Two lithium cells keep a robot's encoders alive while its cabinet is off. They lie side by side on the inner face of a connector panel, and this part holds them there.

- Cells: 14.5 mm diameter, 50 mm long, touching, with leads at their ends.
- They lie in a well of the panel on a foam pad. When the pad is squeezed from 3 to 2 mm, as it must be, the cells' tops stand 11.5 mm above the panel face.
- The panel has two blind M4 threads, 24.56 mm to each side of the line where the cells touch.
- Free length across the cells: 36 mm to one side of that line (circuit board), 32 mm to the other (edge of the opening).
- The cells are changed every few years with hand tools.
- Closed, dry space; vibration from the robot.
- 500 a year.

A hat of thin sheet does the whole job: its top presses both cells into the pad, its sides keep them together, and its ears take the screws. It is laser cut and bent four times, which needs no tooling of its own.

The inside is 11.5 mm high, so with the ears flat on the panel the pad is squeezed by 1 mm, however hard the screws are turned. The inside width is 29.6 mm, 0.3 mm more than the cells on each side. The strip is 24 mm wide and leaves 13 mm of each cell end free for leads and fingers.

Stainless 304, 0.76 mm thick, needs no coating that the cells could rub through. The inner bend radius equals the thickness. Over the ears the clamp is 59.1 mm long, which leaves 2.4 mm to the edge of the opening. Holes of 4.5 mm take up the scatter of the bends.

The model, in FreeCAD:

```python
"""Cell clamp. A hat of sheet that presses both cells into their pad."""

import FreeCAD as App
import Part
from FreeCAD import Vector

CLEAR = {3: 3.4, 4: 4.5, 5: 5.5, 6: 6.6, 8: 9, 10: 11, 16: 18, 20: 22}
CELL = (14.5, 50)
CLAMP_T = 0.76
CLAMP_W = 24
CLAMP_EAR = 14
CELL_SINK = 3


def clearance(spots, m, depth):
    """Clearance drills that go down from their spots and stand 1 proud of them."""
    return [Part.makeCylinder(CLEAR[m] / 2, depth + 1, spot - Vector(0, 0, depth)) for spot in spots]


CLAMP_SPAN = 2 * CELL[0] + 2 * CLAMP_T + 0.6
CLAMP_SCREWS = [(side * (CLAMP_SPAN / 2 + CLAMP_EAR - 5), 0) for side in (1, -1)]

half, top, t = CLAMP_SPAN / 2, CELL[0] - CELL_SINK + CLAMP_T, CLAMP_T

right = [(half + CLAMP_EAR, 0), (half + CLAMP_EAR, t), (half, t), (half, top)]
inner = [(half - t, top - t), (half - t, 0)]
outline = [*right, *[(-x, z) for x, z in reversed(right)], *[(-x, z) for x, z in reversed(inner)], *inner]
hat = Part.makePolygon([Vector(x, -CLAMP_W / 2, z) for x, z in outline + outline[:1]])
part = Part.Face(hat).extrude(Vector(0, CLAMP_W, 0))

for radius, spots in ((t, [(half, t), (half - t, top - t)]), (2 * t, [(half, top), (half - t, 0)])):
    bends = []
    for e in part.Edges:
        c = e.CenterOfMass
        if any(Vector(abs(c.x), c.y, c.z).distanceToPoint(Vector(x, 0, z)) < 0.01 for x, z in spots):
            bends.append(e)
    part = part.makeFillet(radius, bends)

part = part.cut(clearance([Vector(x, y, t) for x, y in CLAMP_SCREWS], 4, t + 1))

result = part
Part.show(result)
```
